- Keeps a plastic oil tank, about 25 kg when full, against a steel bulkhead.
- Datum: x from the bulkhead's face, z from the floor.
- The tank stands on the bay's floor, touches the bulkhead and is 198 mm deep. Its top is at z 472.
- Across the top runs a moulded groove, 8 mm deep. Its bottom is flat for 41.4 mm, then rises through 8 mm radii into sides at 45°.
- The bulkhead has one M8 thread at z 495, on the groove's centreline. The truck's usual M8 x 20 screw fits.
- An emergency stop pushes the tank away from the bulkhead with up to 60 N.
- Oil mist and drips; it comes off when the tank is changed.
- 200 a year.

The tank's weight already holds it down; it only has to be kept from leaving the bulkhead. A strip hooked over the top does that with one screw. It is 40 x 3 mm S235, laser cut and bent twice, then zinc plated.

It lies on the groove's flat with 0.7 mm on either side, and its top there stays below the tank's. A tank that creeps further sideways has to lift the strap up the radii, which holds it back but is no hard stop. The front leg hangs 2 mm clear of the tank, to allow for moulded sizes, and reaches about 80 mm down. The rear tab stands up to z 511, which puts the screw above the tank, in the open. If 60 N acts at the leg's very end, 110 mm below the screw, the section at the 9 mm hole sees 6.6 Nm / 46.5 mm³ = 142 MPa. That is below yield.

The part in build123d (millimetres):

```python
"""Tank strap."""

import math
from build123d import *

TANK_SIZE = (198, 284, 385)
FLOOR_Z = 87
STRAP_Z = 495
CLEAR = {3: 3.4, 4: 4.5, 5: 5.5, 6: 6.6, 8: 9, 10: 11, 12: 13.5, 16: 17.5}
UP = (0, 0, 1)
AFT = (-1, 0, 0)
CUT = Mode.SUBTRACT


def at(x=0, y=0, z=0, way=UP, turn=0):
    """A place whose z points along way."""
    across = (0, way[0], 0) if way[0] else (1, 0, 0)
    return Location(Plane((x, y, z), x_dir=across, z_dir=way)) * Rot(0, 0, turn)


def outline(*points, mode=Mode.ADD):
    """A face through corners (u, v) or (u, v, radius)."""
    ends = []
    for before, corner, after in zip(points[-1:] + points[:-1], points, points[1:] + points[:1]):
        here = Vector(corner[:2])
        if len(corner) < 3 or not corner[2]:
            ends.append([here])
            continue
        back, ahead = (Vector(before[:2]) - here).normalized(), (Vector(after[:2]) - here).normalized()
        half = math.acos(back.dot(ahead)) / 2
        leg, rise = corner[2] / math.tan(half), corner[2] / math.sin(half) - corner[2]
        ends.append([here + back * leg, here + (back + ahead).normalized() * rise, here + ahead * leg])
    edges = []
    for this, following in zip(ends, ends[1:] + ends[:1]):
        edges += [Edge.make_three_point_arc(*this)] if len(this) > 1 else []
        edges += [Edge.make_line(this[-1], following[0])] if (this[-1] - following[0]).length > 1e-6 else []
    add(Face(Wire(edges)), mode=mode)


def strip(t, *points):
    """The section of bent sheet along a middle line; a third number is the inside radius of that bend."""
    ways = [(Vector(b[:2]) - Vector(a[:2])).normalized() for a, b in zip(points, points[1:])]
    sides = {1: [], -1: []}
    for point, a, b in zip(points, ways[:1] + ways, ways + ways[-1:]):
        mitre = Vector(UP).cross(a + b) / (1 + a.dot(b))
        for side, line in sides.items():
            corner = Vector(point[:2]) + mitre * (side * t / 2)
            line.append((corner.X, corner.Y, point[2] + t * (a.cross(b).Z * side < 0) if len(point) > 2 else 0))
    outline(*sides[-1], *reversed(sides[1]))


def boss(d, z0, z1, *places, mode=Mode.ADD):
    """A round from z0 to z1 along the z of each place."""
    with Locations(*(places or [(0, 0)])), Locations((0, 0, (z0 + z1) / 2)):
        Cylinder(d / 2, z1 - z0, mode=mode)


def bore(d, z0, z1, *places):
    boss(d, z0, z1, *places, mode=CUT)


w, top = TANK_SIZE[0] + 2, FLOOR_Z + TANK_SIZE[2] - 8 + 1.5
with BuildPart() as part:
    with BuildSketch(Plane.XZ):
        strip(3, (-1.5, STRAP_Z + 16), (-1.5, top, 3), (-w - 1.5, top, 3), (-w - 1.5, top - 80))
    extrude(amount=20, both=True)
    bore(CLEAR[8], 0, 3, at(z=STRAP_Z, way=AFT))

result = part.part
```
